Each leg of a 160 g toy quadcopter needs a foot that spares furniture and softens landings, including falls of 1 m. The leg ends in a flat face 11 mm across, 4 mm above the floor. In its middle is a hole of 5 mm through a wall 0.8 mm thick. Above the wall the leg is clear for a width of 6.2 mm and a height of 10 mm. The foot must go on by hand from below, without tools or glue, stay on in a crash, and not stand out past the leg. Indoor floors and dry ground. 400,000 a year.

A soft foot that fits without glue can be its own fastener, so it is one piece of thermoplastic elastomer, injection moulded.

The pad is 10.6 mm across, just inside the leg's 11, and 4 mm high. Its lower edge is rounded by 3.4 mm, so the craft can slide on landing instead of catching.

A 5 mm stem fills the hole. Above the wall it swells to a barb of 6.1 mm, 0.55 mm wider than the hole all round, whose flat shoulder sits 0.05 mm clear of the wall. The barb's top is tapered to lead it in.

A blind bore of about 2.5 mm runs down the stem to 2 mm above the floor. It gives the barb room to squeeze inward through the hole. The same softness lets the barb strip out of the mould without a slide, once the core pin has been drawn out of the bore. With the pin still in, the barb's wall of 1.8 mm would have to pass a gap of 1.2 mm, so the mould must draw the pin first.

The part in CadQuery (millimetres):

```python
"""Foot pad."""

import math

import cadquery as cq

LEG_WALL = 0.8
FOOT_R, FOOT_H, FOOT_STEM_R = 5.3, 4, 2.5

top = FOOT_H + LEG_WALL + 0.05

# rounded bottom edge: the arc starts and ends this far from the corner
turn = math.atan2(FOOT_H, 0.3)
setback = 3.4 * math.tan(turn / 2)

result = (
    cq.Workplane("XZ")
    .moveTo(0, 0)
    .lineTo(FOOT_R - 0.3 - setback, 0)
    .tangentArcPoint(
        (FOOT_R - 0.3 + setback * math.cos(turn), setback * math.sin(turn)),
        relative=False,
    )
    .lineTo(FOOT_R, FOOT_H)
    .lineTo(FOOT_STEM_R, FOOT_H)
    .lineTo(FOOT_STEM_R, top)
    .lineTo(FOOT_STEM_R + 0.55, top)
    .lineTo(FOOT_STEM_R + 0.55, top + 0.4)
    .lineTo(FOOT_STEM_R - 0.3, top + 2)
    .lineTo(1.3, top + 2)
    .lineTo(1.2, 2)
    .lineTo(0, 2)
    .close()
    .revolve(360, (0, 0), (0, 1))
)
```
